A stepper motor pans a robot's head through this worm, quickly and often. Distances are along its axis from the front face of its front bearing, in mm.
- Front bearing: 625 (5 × 16 × 5), at 0 to 5. The worm slides into it.
- Bronze wheel: throated, module 0.8, 35 teeth, cut for a two-start worm of 18 pitch diameter. Its middle lies at 17, its axis 23 from the worm's.
- Motor shaft: 5 across with a flat, coming from behind and ending at 15.
- Thrust bearing: 5 × 12 × 4, its front face at 32.5. A shim behind it is peeled to the gap measured on each neck, less 0.02 of end play.
- The pocket is 23 wide.
- Axial load 130 N either way; up to 875 rpm, greased.
- It goes in from behind, already on the motor, and screws itself through the wheel.
- 20 a year.

Steel sliding on bronze wears at the thread, so the worm is C45, turned and threaded, with its journal ground afterwards.

The wheel fixes the thread: two starts of module 0.8, a lead of 5.03 mm, 19.6 mm over the crests. That clears the pocket by 1.7 mm a side. It is 16 mm long, from 9 to 25 mm, centred on the wheel.

Everything ahead of the thread is smaller than its root, so the worm can screw through the wheel on the way in. A 4.99 mm journal slides into the front bearing. A 7.5 mm shoulder behind it meets only the inner ring and takes the thrust one way.

At the rear a 13 mm hub bears on the thrust bearing for the other way. Its wall is 4 mm thick, enough thread for an M3 set screw on the motor's flat.

The 5 mm bore is reamed from behind to 14 mm, which leaves 1 mm beyond the motor shaft's end. The shaft never bottoms.

CAD program (build123d, mm):

```python
"""Worm."""

import math
from typing import NamedTuple
from build123d import *

BEARINGS = {"608": (8, 22, 7), "625": (5, 16, 5), "688": (8, 16, 5), "698": (8, 19, 6), "6202": (15, 35, 11), "3202": (15, 35, 15.9), "6807": (35, 47, 7), "6905": (25, 42, 9), "6007": (35, 62, 14)}
EASY = -0.01


class Gearing(NamedTuple):
    """A worm set and the length of its motor."""
    module: float
    starts: int
    worm_d: float
    hub_d: float
    teeth: int
    wheel_w: float
    motor_l: float

    @property
    def lead(self):
        return self.starts * math.pi * self.module


PAN_GEARS = Gearing(0.8, 2, 18, 13, 35, 7, 40)
WORM_START, WORM_L, WORM_HUB_L, WORM_SHOULDER, WORM_BORE = 9, 16, 7.5, 7.5, (5, 18.5)  # a journal ahead of the thread, a thrust bearing behind the hub
WORM_END = WORM_START + WORM_L + WORM_HUB_L
WORM_BACKLASH = 0.05
LEAD_IN = 0.5
DRILL_POINT = 0.3
REAMER_ROOM = 0.6
UP = (0, 0, 1)
RIGHT = (1, 0, 0)
CUT = Mode.SUBTRACT


def facing(point, way, x_way=None):
    return Plane(point, x_dir=x_way, z_dir=way).location


def radial(r, angle, z, side=0, way=RIGHT):
    return Rot(0, 0, angle) * facing((r, side, z), way, UP)


def half_section(points):
    """A face in XZ through points (diameter, z)."""
    return Face(Wire.make_polygon([(d / 2, 0, z) for d, z in points]))


def sink(places, rows):
    """Round holes through rows (diameter, depth)."""
    rows = [(0, rows[0][1]), *rows] + [(0, rows[-1][1])] * bool(rows[-1][0])
    cutter = Solid.revolve(half_section([(d, -depth) for d, depth in rows]), 360, Axis.Z)
    with Locations(*places):
        add(cutter, mode=CUT)


def hole(places, d, depth):
    sink(places, [(d, 0), (d, depth)])


def seat(places, d, depth):
    sink(places, [(d + 2 * LEAD_IN, 0), (d, LEAD_IN), (d, depth)])


def reamed(places, d, depth):
    core, floor = round(d - 0.2, 1), depth + REAMER_ROOM
    sink(places, [(d, 0), (d, depth), (core, depth), (core, floor), (0, floor + DRILL_POINT * core)])


def contour(steps, inside=False):
    """Points (diameter, z) along steps, with a lead-in on every edge that has room for one."""
    way, points = -1 if inside else 1, []
    for k, (d, z1) in enumerate(steps):
        z0 = steps[k - 1][1] if k else 0
        for z, other, inward in ((z0, k - 1, 1), (z1, k + 1, -1)):
            rise = way * (d - steps[other][0]) / 2 if 0 <= other < len(steps) else 2
            edge = LEAD_IN if z1 - z0 > 2 else 0.3
            points += [(d - 2 * way * edge, z), (d, z + inward * edge)][::inward] if rise > 1.2 and z1 - z0 > 1 else [(d, z)]
    return points


def lathe_section(outside, inside):
    return half_section(contour(outside) + (contour(inside, True)[::-1] if inside else [(0, outside[-1][1]), (0, 0)]))


def worm_groove(gears, depth):
    """Width of the worm's groove at that depth under the pitch line."""
    return math.pi * gears.module / 2 + WORM_BACKLASH - 2 * depth * math.tan(math.radians(20))


def worm_phase(gears):
    """Where a groove crosses +x; the wheel lies towards -y, and there a tooth then stands in the middle of the mesh."""
    return WORM_START + WORM_L / 2 + gears.lead / 4 - math.pi * gears.module / 2


def worm_blank(gears):
    bore, _, width = BEARINGS["625"]
    return [(bore + EASY, width), (WORM_SHOULDER, WORM_START), (gears.worm_d + 2 * gears.module, WORM_START + WORM_L), (gears.hub_d, WORM_END)], []


gears = PAN_GEARS

root, over = 1.25 * gears.module, 1.1 * gears.module
flanks = [(gears.worm_d - 2 * depth, side * worm_groove(gears, depth) / 2) for depth, side in ((root, -1), (-over, -1), (-over, 1), (root, 1))]
turn = Solid.sweep(half_section(flanks), Wire(Edge.make_helix(gears.lead, gears.lead, gears.worm_d / 2)), is_frenet=True)
turns = math.ceil(WORM_L / 2 / gears.lead + 0.5)
with BuildPart() as worm:
    revolve(lathe_section(*worm_blank(gears)), Axis.Z)
    for start in range(gears.starts):
        for k in range(-turns, turns + 1):
            add(Pos(0, 0, worm_phase(gears) + (k + start / gears.starts - 0.25) * gears.lead) * Rot(0, 0, -90) * turn, mode=CUT)
    reamed([Pos(0, 0, WORM_END)], *WORM_BORE)
    seat([Pos(0, 0, WORM_END)], WORM_BORE[0], 1)
    hole([radial(gears.hub_d / 2, 0, WORM_END - WORM_HUB_L / 2)], 3, gears.hub_d / 2)

result = worm.part
```
